A small brushless motor drives a robot's weapon through a round belt, and this is the pulley on the motor. Distances start at the end face of the motor's spinning bell.

- The bell has a central stud, 1.5 mm in diameter and 3 long, and two M2 threads 5 mm apart across it. Cooling air leaves through holes centred 5.3 mm from the axis; two of them lie at right angles to the threads.
- Belt: 2 mm cord, its plane 1.7 mm from the bell.
- The driven pulley runs its cord at 13.6 mm radius and should turn at about 11,000 rpm when the motor turns at 20,350.
- A steel arm sweeps past 5.3 mm from the bell. Leave at least 1.5 mm to it, screw heads included.
- Motor torque 0.014 N m.
- Quantity: one a year.

A ratio of 1.86 puts the cord's middle at 7.3 mm radius. The pulley is 3.4 mm wide, which centres a 90 degree groove on the belt plane at 1.7 and leaves 1.9 to the passing arm.

Nothing may stand out toward that arm. Two M2 screws hold the pulley to the bell, and a slot 1.3 mm deep sinks their heads flush, leaving 2.1 mm of plastic beneath. The 3 mm stud passes through a 1.7 mm centre hole and ends in the slot, 0.4 below the pulley's face.

Two 2.2 mm holes at 4.4 radius line up with two of the motor's air holes. They can't go further out, because only 0.8 mm is left to the root of the groove.

The torque is small, so ABS is enough. I print it solid, axis upright, in 0.1 mm layers, which keeps the groove round.

The model, in build123d:

```python
"""Motor pulley. z = 0 lies on the motor's bell (propeller seat: 1.5 stud, two M2 at 5); two holes let its air through."""

import math
from build123d import *

M2_PRINTED = 2.3
HALF_GAP = 40.5
CORD = 2
BELT_Y = 27.4
SMALL_PITCH_R, SMALL_RIM_R, SMALL_PULLEY_W = 7.3, 7.2, 3.4  # leaves 1.9 to the beater's right arm
GROOVE_BITE = 0.05  # the stretched cord flattens on the flanks
MOTOR_H = 11.4
BELL_HOLES_R = 2.5
MOTOR_STUD_D = 1.5
AIR_HOLES_R, AIR_HOLE_D = 4.4, 2.2
PULLEY_HEAD_D, PULLEY_HEAD_H = 3.5, 1.3


def cord_groove(pitch_r, rim_r, z):
    """Corners (r, z) of a 90 degree groove with a flat root, in which the cord's middle lies at pitch_r."""
    apex, root = pitch_r - (CORD / 2 - GROOVE_BITE) * math.sqrt(2), pitch_r - CORD / 2
    return [(rim_r, z - rim_r + apex), (root, z - root + apex), (root, z + root - apex), (rim_r, z + rim_r - apex)]


def half_section(*points):
    """The face to revolve about z, from its corners (r, z)."""
    with BuildSketch(Plane.XZ, mode=Mode.PRIVATE) as section:
        Polygon(*points, align=None)
    return section.sketch


middle = HALF_GAP - MOTOR_H - BELT_Y
section = half_section((0, 0), (SMALL_RIM_R, 0), *cord_groove(SMALL_PITCH_R, SMALL_RIM_R, middle), (SMALL_RIM_R, SMALL_PULLEY_W), (0, SMALL_PULLEY_W))
with BuildPart() as pulley:
    revolve(section, Axis.Z)
    with Locations((0, 0, SMALL_PULLEY_W)):
        Hole(MOTOR_STUD_D / 2 + 0.1)
        with PolarLocations(BELL_HOLES_R, 2):
            Hole(M2_PRINTED / 2)
        with PolarLocations(AIR_HOLES_R, 2, 90):
            Hole(AIR_HOLE_D / 2)
    with BuildSketch(Plane.XY.offset(SMALL_PULLEY_W)):  # sinks the screws' heads
        SlotCenterToCenter(2 * BELL_HOLES_R, PULLEY_HEAD_D + 0.4)
    extrude(amount=-PULLEY_HEAD_H, mode=Mode.SUBTRACT)

result = pulley.part
```
